Position switches on an air cylinder sit on brackets that slide along a rail and are fixed by hand with two M4 screws, 16 mm apart, whose tips press on it; the bracket's groove is rounded to 3.5 mm radius and must be clampable anywhere over 150 mm of travel. Taking the cylinder's axis as datum, the rail's own axis lies 40.5 mm above it, and it rests on two spacers whose tops are at 38.75 mm, held by M4 button screws 195 mm apart. It carries only the switches, works amid weld spatter, and 3,000 a year are to be made.

The bracket's groove settles the section: a round rod of 7 mm diameter. Free-cutting steel bar takes the points of the clamp screws better than aluminium would, and it mills and drills cleanly. It is ground centreless to size, then zinc plated.

Each end is milled to a flat eye 3.5 mm thick, centred on the rod's axis. Its lower face then lies 1.75 mm below the axis, at 38.75 mm, which is where the spacers end. The eyes have 4.4 mm holes 195 mm apart, with 0.4 mm of play for the M4 screws, and rounded ends 4 mm beyond the hole centres, for 203 mm overall.

Each flat is 9 mm long, so 185 mm of round rod remains between them. The two clamp screws need 150 + 16 = 166 mm, so they always press on the full round section.

CAD program (build123d, mm):

```python
"""Switch rod. The origin is the centre of one screw hole, on the rod's own axis, 40.5 mm above the cylinder's; x runs along the rod, z up."""

from math import radians, tan
from build123d import *

RAIL_D = 7
RAIL_PITCH = 195
RAIL_END = 4
RAIL_FLAT_L = 9
RAIL_FLAT_T = 3.5
RAIL_HOLE_D = 4.4
Z = Vector(0, 0, 1)


def outline(points, plane=Plane.XY, rounds=None):
    """A closed polygon; rounds gives corner radii by the corner's index."""
    with BuildSketch() as sketch:
        with BuildLine():
            Polyline(*points, close=True)
        make_face()
        for index, radius in (rounds or {}).items():
            fillet(sketch.vertices().sort_by_distance((*points[index], 0))[0], radius)
    return plane * sketch.sketch


def section(points, axis=Axis.X, rounds=None):
    """The half section of a round piece, from points (along the axis, diameter)."""
    if axis == Axis.X:
        return outline([(a, d / 2) for a, d in points], rounds=rounds)
    return outline([(d / 2, a) for a, d in points], Plane.XZ, rounds)


def band(start, width, inner, outer):
    return [(start, inner), (start, outer), (start + width, outer), (start + width, inner)]


def hole(at, along, d, depth, **more):
    """A drilled hole; more: tap, tap_depth, pitch, countersink, ream, and angle 180 for a flat floor."""
    return dict(at=tuple(Vector(at)), along=tuple(Vector(along)), d=d, depth=depth, **more)


def hole_section(h):
    r, depth = h.get("ream", h["d"]) / 2, h["depth"]
    point = h["d"] / 2 / tan(radians(h.get("angle", 118) / 2))
    wall = [(h["tap"] / 2, 0), (h["tap"] / 2, h["tap_depth"]), (r, h["tap_depth"])] if "tap" in h else [(r, 0)]
    if "countersink" in h:
        wall[:1] = [(h["countersink"] / 2, 0), (wall[0][0], h["countersink"] / 2 - wall[0][0])]
    end = [] if h.get("tap_depth") == depth else [(r, depth)]
    return outline([(0, 0), *wall, *end, (0, depth + point)], Plane(Plane(h["at"], z_dir=h["along"]).location * Plane.XZ.location))


def drill(holes):
    for h in holes:
        revolve(hole_section(h), Axis(h["at"], h["along"]), mode=Mode.SUBTRACT)


RAIL_HOLES = [hole((x, 0, RAIL_FLAT_T / 2), -Z, RAIL_HOLE_D, RAIL_FLAT_T + 1) for x in (0, RAIL_PITCH)]

with BuildPart() as rail:
    revolve(section(band(-RAIL_END, RAIL_PITCH + 2 * RAIL_END, 0, RAIL_D)), Axis.X)
    with Locations(*[(x, 0, side * (RAIL_FLAT_T + RAIL_D) / 2) for x in (-RAIL_END, RAIL_PITCH + RAIL_END) for side in (-1, 1)]):
        Box(2 * RAIL_FLAT_L, 2 * RAIL_D, RAIL_D, mode=Mode.SUBTRACT)
    with BuildSketch():
        with Locations((RAIL_PITCH / 2, 0)):
            SlotCenterToCenter(RAIL_PITCH - 0.4, 2 * RAIL_END + 0.4)
    extrude(amount=RAIL_D, both=True, mode=Mode.INTERSECT)
    drill(RAIL_HOLES)

result = rail.part
```
